A motor beside a robot's waist drives the hollow input of its reducer through one pair of spur gears. This is the larger gear. Heights are in mm from its seat on the input.

- Pinion: 36 teeth, module 2.5, 20°, 180 from the wheel's axis. Its teeth cover heights −2 to 24. It is lowered into mesh from above, unseen.
- Seat: a Ø90 journal and a flat face with six M6 threads on radius 55.
- A ball bearing 90 × 115 × 13 sits on the same journal from height 26 up; only its inner ring may be touched.
- The wheel goes in from below through a Ø284 bore. The housing's roof is at height 27.
- Pinion torque: 27 N·m rated, 60 N·m peak, at up to 3,000 rpm.
- Tooth play in the pair: at most 0.15.
- It runs in grease. 300 are needed a year.

The centre distance fixes the count: 2 × 180 / 2.5 − 36 = 108 teeth. The tip circle is then Ø275, which passes the Ø284 bore.

Peak torque gives 60 / 0.045 = 1.3 kN at the teeth. On a face 22 wide that is roughly 60 MPa at the root and 450 MPa of contact pressure on the flanks. Tempered 42CrMo4 lasts at up to about 700 MPa on its flanks, so it needs no quenching after it is cut. That keeps the wheel true: I grind the bore first and hob the teeth on it, each thinned by 0.07 for play.

The rim is 22 high, but a Ø97 boss rises to 26. It supports the bearing's inner ring and stays clear of the outer one. Six M6 screws lie in counterbores 6 deep, so their heads are flush and clear of the bearing. Between them and the teeth, six Ø44 holes take out weight and leave a rim 16 thick under the roots. The upper tooth ends are chamfered 1.5, so the pinion finds its way in.

CAD program (CadQuery, mm):

```python
"""Waist wheel."""

import math
import cadquery as cq

LEAD = 0.6
CLEAR = {3: 3.4, 4: 4.5, 5: 5.5, 6: 6.6, 8: 9, 10: 11, 12: 13.5, 16: 17.5}


def polar(r, angle, centre=(0, 0)):
    return centre[0] + r * math.cos(math.radians(angle)), centre[1] + r * math.sin(math.radians(angle))


def ring(r, count, first=0, centre=(0, 0)):
    return [polar(r, first + 360 * k / count, centre) for k in range(count)]


MODULE = 2.5
WHEEL_TEETH = 108
BACKLASH = 0.07
WHEEL_W = 22
WHEEL_HUB = 26
WHEEL_BORE = 90
WHEEL_SCREWS = ring(55, 6)


def toothed(teeth):
    """An involute spur gear's outline, 20 degrees, with a tooth on +X."""
    pitch = MODULE * teeth / 2
    base, tip, root = pitch * math.cos(math.radians(20)), pitch + MODULE, pitch - 1.25 * MODULE
    involute = lambda r: math.degrees(math.sqrt((r / base) ** 2 - 1) - math.acos(base / r))
    half = lambda r: 90 / teeth - math.degrees(BACKLASH / 2 / pitch) + involute(pitch) - involute(r)
    start = max(base, root + 0.3 * MODULE)
    flank = [(root, half(start) + math.degrees(0.2 * MODULE / root)), *[(r, half(r)) for r in (start + (tip - start) * k / 4 for k in range(5))]]
    gear = cq.Workplane("XY").moveTo(*polar(root, -flank[0][1]))
    for k in range(teeth):
        at = 360 * k / teeth
        rise, fall = [polar(r, at - a) for r, a in flank], [polar(r, at + a) for r, a in flank[::-1]]
        gear = (
            gear.spline(rise[1:], includeCurrent=True)
            .threePointArc(polar(tip, at), fall[0])
            .spline(fall[1:], includeCurrent=True)
            .threePointArc(polar(root, at + 180 / teeth), polar(root, at + 360 / teeth - flank[0][1]))
        )
    return gear.close()


WHEEL_BOSS, WHEEL_SINK, HUB_FILLET, TOOTH_LEAD = 97, 6, 1, 1.5


def tooth_lead(teeth, z):
    """Chamfers the ends of the teeth that slide into mesh."""
    tip = MODULE * (teeth + 2) / 2
    return (
        cq.Workplane("XZ")
        .polyline([(tip - TOOTH_LEAD - 1, z + 1), (tip + 1, z - TOOTH_LEAD - 1), (tip + 1, z + 1)])
        .close()
        .revolve(360, (0, 0, 0), (0, 1, 0))
    )


wheel = toothed(WHEEL_TEETH).extrude(WHEEL_W).cut(tooth_lead(WHEEL_TEETH, WHEEL_W))

# the boss, with a fillet at its foot
foot = WHEEL_BOSS / 2 + 0.5
wheel = (
    wheel.union(cq.Workplane("XY").circle(WHEEL_BOSS / 2).extrude(WHEEL_HUB))
    .edges(cq.selectors.BoxSelector((-foot, -foot, WHEEL_W - 0.5), (foot, foot, WHEEL_W + 0.5), boundingbox=True))
    .fillet(HUB_FILLET)
)

# the bore, with its lead-in at the bottom
mouth = WHEEL_BORE / 2 + 0.5
wheel = (
    wheel.copyWorkplane(cq.Workplane("XY", origin=(0, 0, WHEEL_HUB)))
    .hole(WHEEL_BORE)
    .edges(cq.selectors.BoxSelector((-mouth, -mouth, -0.5), (mouth, mouth, 0.5), boundingbox=True))
    .chamfer(LEAD)
)

# screw holes and lightening holes
web = cq.Workplane("XY", origin=(0, 0, WHEEL_W))
wheel = wheel.copyWorkplane(web).pushPoints(WHEEL_SCREWS).cboreHole(CLEAR[6], 11, WHEEL_SINK)
wheel = wheel.copyWorkplane(web).pushPoints(ring(94, 6, 30)).hole(44)

result = wheel
```
